The driven finger of a two-jaw claw for cubes and pens up to 20 g. Datum: its pivot, x ahead when shut, y towards the other jaw.

- Pivot: an M3 screw. The jaw lies between two fixed plates. Backing the screw off sets them 0.15 mm further apart than the jaw is thick, so 3.15 mm for a 3 mm sheet.
- The other jaw pivots at y = 20.4 and must turn equally the opposite way. Its root has teeth of module 2.5, 20°, at eight to the turn. When shut, one of them points 10° ahead of the line between the pivots.
- The jaws meet at y = 10.2 and open by 73° each.
- A drive wheel below is tied to this jaw by M3 screws at (10, 0) and (5.5, −9.5).
- Torque at stall: 0.23 N m, which this finger takes alone if the other is free.
- Beginners handle it, so no sharp points.
- 2,000 a year.

Finger and gear in one flat piece keep the two in step for good, so I laser cut the jaw from 3 mm acrylic.

The root carries five of the eight teeth; finger and lobe take the place of the rest. They are set so that a gap meets the other jaw's tooth. Tips at 12.2 mm and roots at 7.6 mm leave 0.6 mm at the bottom.

The finger is 36.5 mm long. At stall its tip pushes with 0.23 / 0.0365 = 6.3 N, which gives about 4 MPa at the screw hole, where it is 9.8 mm wide.

Towards the tip the serrated faces meet within 0.1 mm, for thin things. Further back a serrated pocket leaves about 10 mm between shut jaws, for a pen. The tip ends in a short flat and a 0.5 mm radius.

The pivot hole is 3.1 mm. Both tie screws form threads in 2.6 mm holes, the second in a lobe of 4.2 mm radius.

CAD program (build123d, mm):

```python
"""Right jaw. Its teeth stand half a pitch off the left jaw's; two screws from the jaw wheel go into finger and lobe."""

import math
from build123d import *

SHEET = 3
PIVOT_D = 3.1  # turns on an M3 screw, 2.87 to 2.98 over its crests
PILOT_D = 2.6  # an M3 screw forms its own thread in it, tight enough to stay as set; a smaller hole cracks acrylic
JAW_Y = 10.2
MODULE, PRESSURE_ANGLE = 2.5, 20
JAW_TEETH, JAW_TIP_R, JAW_ROOT_R = 8, 12.2, 7.6
LEFT_JAW_PHASE = 10
FINGER_L, FINGER_KNEE, FINGER_BACK, FINGER_FACE = 37, 25, 4.8, 4.6
POCKET_FROM, POCKET_TO, BITE_FROM = 10.5, 21, 26.5
SERRATIONS, SERRATION_H = 3, 0.9
FINGER_LAND, FINGER_TIP_R = 1.5, 0.5  # a flat, rounded tip, so that it neither chips nor pricks
TIE_AT = (10, 0)  # the bare screw that ties the jaw wheel to the right jaw
LOBE_AT, LOBE_R = (5.5, -9.5), 4.2  # a second screw clamps the two through a spacer


def polar(r, angle, origin=(0, 0)):
    return (origin[0] + r * math.cos(math.radians(angle)), origin[1] + r * math.sin(math.radians(angle)))


def bearing(a, b):
    return math.degrees(math.atan2(b[1] - a[1], b[0] - a[0]))


def holes(d, *points):
    with Locations(*points):
        Circle(d / 2, mode=Mode.SUBTRACT)


def bar(start, end, width):
    with Locations(((start + end) / 2, 0)):
        SlotCenterToCenter(end - start, width)


def tooth(teeth, tip_r, root_r):
    """One involute tooth along +x, with radial flanks under the base circle."""
    base_r = MODULE * teeth / 2 * math.cos(math.radians(PRESSURE_ANGLE))

    def roll(angle):
        return math.degrees(math.tan(angle) - angle)

    def flank(r, side):
        return polar(r, side * (90 / teeth + roll(math.radians(PRESSURE_ANGLE)) - roll(math.acos(min(base_r / r, 1)))))

    radii = [root_r - 1, base_r, (base_r + tip_r) / 2, tip_r]
    with BuildSketch(mode=Mode.PRIVATE) as sketch:
        with BuildLine():
            for side in (1, -1):
                Line(flank(radii[0], side), flank(base_r, side))
                ThreePointArc(*[flank(r, side) for r in radii[1:]])
            ThreePointArc(flank(tip_r, 1), (tip_r, 0), flank(tip_r, -1))
            Line(flank(radii[0], 1), flank(radii[0], -1))
        make_face()
    return sketch.sketch


def gear(teeth, tip_r, root_r, first, count):
    """A root disc with count teeth, from the angle first on."""
    one = tooth(teeth, tip_r, root_r)
    Circle(root_r)
    for k in range(count):
        add(one, rotation=first + k * 360 / teeth)


def finger(hand):
    """A serrated finger that closes on the claw's middle line, which lies at hand * JAW_Y."""
    def serrated(x0, x1, y):
        steps = 2 * SERRATIONS
        return [(x0 + (x1 - x0) * k / steps, y - SERRATION_H * (k % 2)) for k in range(steps + 1)]

    bite = JAW_Y - 0.05
    edge = [(0, -FINGER_BACK), (FINGER_KNEE, -FINGER_BACK), (FINGER_L, bite), *serrated(FINGER_L - FINGER_LAND, BITE_FROM, bite),
            *serrated(POCKET_TO, POCKET_FROM, FINGER_FACE + SERRATION_H / 2), (0, FINGER_FACE)]
    with BuildSketch(mode=Mode.PRIVATE) as outline:
        Polygon(*[(x, hand * y) for x, y in edge][::hand], align=None)
        fillet(outline.vertices().sort_by(Axis.X)[-1], FINGER_TIP_R)
    return outline.sketch


with BuildPart() as plate:
    with BuildSketch():
        gear(JAW_TEETH, JAW_TIP_R, JAW_ROOT_R, 540 / JAW_TEETH - LEFT_JAW_PHASE, JAW_TEETH - 3)
        add(finger(1))
        with Locations(Location((0, 0), bearing((0, 0), LOBE_AT))):
            bar(0, math.hypot(*LOBE_AT), 2 * LOBE_R)
        holes(PIVOT_D, (0, 0))
        holes(PILOT_D, TIE_AT, LOBE_AT)
    extrude(amount=SHEET)

result = plate.part
```
